- Hand knob for the misting valve of a pressure washer, turned with wet or gloved fingers.
- Datum: top of the valve's packing nut, 17 mm across flats.
- Stem: stainless, 5 mm and knurled, from 9 to 17 mm above the datum with the valve shut. The knob must hold on it without a screw.
- Motion: three turns, rising 3 mm. The knob must never touch the nut.
- Torque: about 0.13 N m against 103 bar of water, plus the packing's friction.
- Outdoors, with splashes of detergent.
- 3,000 a year.

Wet fingers need something to push against rather than a smooth rim, so the knob has four arms, 53 mm from tip to tip. At that radius 0.13 N m takes only 5 N, which leaves plenty for the packing's friction.

It is injection-moulded in glass-filled nylon PA6-GF30. A solid cross 14 mm high would sink and cool slowly. This one is a shell, open below, with 2.5 mm sides, a 3 mm top and 1 degree of draft.

An 11 mm hub, moulded in one with the shell, hangs from the top and takes the stem over the full 8 mm of its knurl. The hole is 4.8 mm, so the knurl bites 0.1 mm a side as the knob is pressed on. A moulded hole of this size can vary by 0.05 mm either way, which still leaves 0.075 mm a side in the largest hole. A 4.95 mm hole would bite only 0.025 mm a side, and the largest not at all, so some knobs would slip or pull off. The lower edge stands 6 mm above the packing nut when shut, and moves away as the valve opens.

The arms' ends are 10 mm wide with unrounded corners. A milling cutter can't leave the upright ones sharp in the mould, so they need spark erosion, and they are less kind to the hand. A 2 mm radius on them would mend both.

The model, in CadQuery, still has the unrounded corners:

```python
"""Cross knob.

Z = 0 is the knob's lower edge, 6 mm above the packing nut with the valve shut.
CROSS_Z and NEEDLE_KNURL are heights above the valve's centre, which lies 37 mm below the nut's top.
"""

import cadquery as cq

NEEDLE_KNURL = (46, 54)
KNURL_D = 5  # over the knurl; small enough for the packing to slip over it at assembly
CROSS_Z, CROSS_SPAN, CROSS_TIP, CROSS_H = 43, 53, 10, 14


def cross(inset):
    return (
        cq.Sketch()
        .rect(CROSS_SPAN - 2 * inset, CROSS_SPAN - 2 * inset)
        .rarray(CROSS_SPAN, CROSS_SPAN, 2, 2)
        .circle((CROSS_SPAN - CROSS_TIP) / 2 + inset, mode="s")
    )


outside, inside, roof = cross(0), cross(2.5), NEEDLE_KNURL[1] - CROSS_Z
bore_r = (KNURL_D - 0.2) / 2  # the knurl bites 0.1 a side, more than a moulded hole varies
boss_z = NEEDLE_KNURL[0] - CROSS_Z

cavity = cq.Workplane("XY").placeSketch(inside).extrude(roof, taper=1)
boss = (
    cq.Workplane("XZ")
    .polyline([(bore_r, boss_z), (11 / 2, boss_z), (11.4 / 2, roof), (bore_r, roof)])
    .close()
    .revolve(360, (0, 0, 0), (0, 1, 0))
)

result = (
    cq.Workplane("XY")
    .placeSketch(outside)
    .extrude(CROSS_H, taper=1)
    .cut(cavity)
    .union(boss)
)
```
